Thirty-six identical sheets make the 18 mm long rotor core of a 14-pole motor, so we need 360,000 a year. The core turns inside a stator of 46 mm bore, at up to 2,790 r/min, and gives 2 N m at peak.

All positions are from the rotor's axis. The core is pressed on a knurled shaft of 14.09 mm. Each pole holds two neodymium blocks, 8 mm wide, 2 mm thick and 18 mm long, which are bonded in from the end after stacking. A ring magnet for the position sensors sits on the core's front face; its seven pegs, 2.8 mm across, lie evenly on a 21 mm circle, in line with every second pole. The core may reach 100 °C.

Changing flux calls for thin electrical steel, and this quantity for a progressive die: 0.5 mm M400-50A. A 45 mm outside diameter leaves a 0.5 mm air gap.

The two magnets of a pole stand in one V-shaped pocket, each leaning 16° from the pole's radius. That sets 16 mm of magnet width behind a pole pitch of only π × 45/14 = 10.1 mm. The arms are 2.1 mm wide, which leaves room for the bond.

The steel bridges leak flux from pole to pole, so they are kept close to one sheet's thickness, about as narrow as they punch well: 0.56 mm at the rim and 0.59 mm between neighbouring pockets. Pocket corners are rounded by 0.25 mm.

The bore is 14 mm, so the knurl bites. Seven 3 mm holes take the pegs and stay 1.4 mm clear of the pockets.

The model, in CadQuery:

```python
"""Rotor lamination."""

import cadquery as cq

SHEET = 0.5
ROTOR_OD, ROTOR_BORE, POLES = 45, 14, 14
MAGNET_WIDTH, MAGNET_THICK, MAGNET_AT, MAGNET_ANGLE, POCKET_PLAY = 8, 2, (17.6, 2.42), 16, 0.1
ROTOR_HOLE, ROTOR_HOLE_CIRCLE = 3, 21


def pocket_corners():
    """The V that holds both magnets of the pole on +x."""
    reach, across = MAGNET_WIDTH / 2 + POCKET_PLAY, (MAGNET_THICK + POCKET_PLAY) / 2
    u, v = MAGNET_AT
    magnet = cq.Location(cq.Vector(u, v, 0), cq.Vector(0, 0, 1), MAGNET_ANGLE)
    corners = ((-reach, -across), (reach, -across), (reach, across), (-reach, across))
    arm = [(magnet * cq.Location(cq.Vector(x, y, 0))).toTuple()[0] for x, y in corners]
    return [(x, y) for x, y, _ in arm] + [(x, -y) for x, y, _ in reversed(arm)]


pocket = (
    cq.Workplane("XY")
    .polyline(pocket_corners())
    .close()
    .extrude(SHEET)
    .edges("|Z")
    .fillet(SHEET / 2)
)

lamination = (
    cq.Workplane("XY")
    .circle(ROTOR_OD / 2)
    .circle(ROTOR_BORE / 2)
    .polarArray(ROTOR_HOLE_CIRCLE / 2, 0, 360, POLES // 2)
    .circle(ROTOR_HOLE / 2)
    .extrude(SHEET)
)
for k in range(POLES):
    lamination = lamination.cut(pocket.rotate((0, 0, 0), (0, 0, 1), 360 * k / POLES))

result = lamination
```
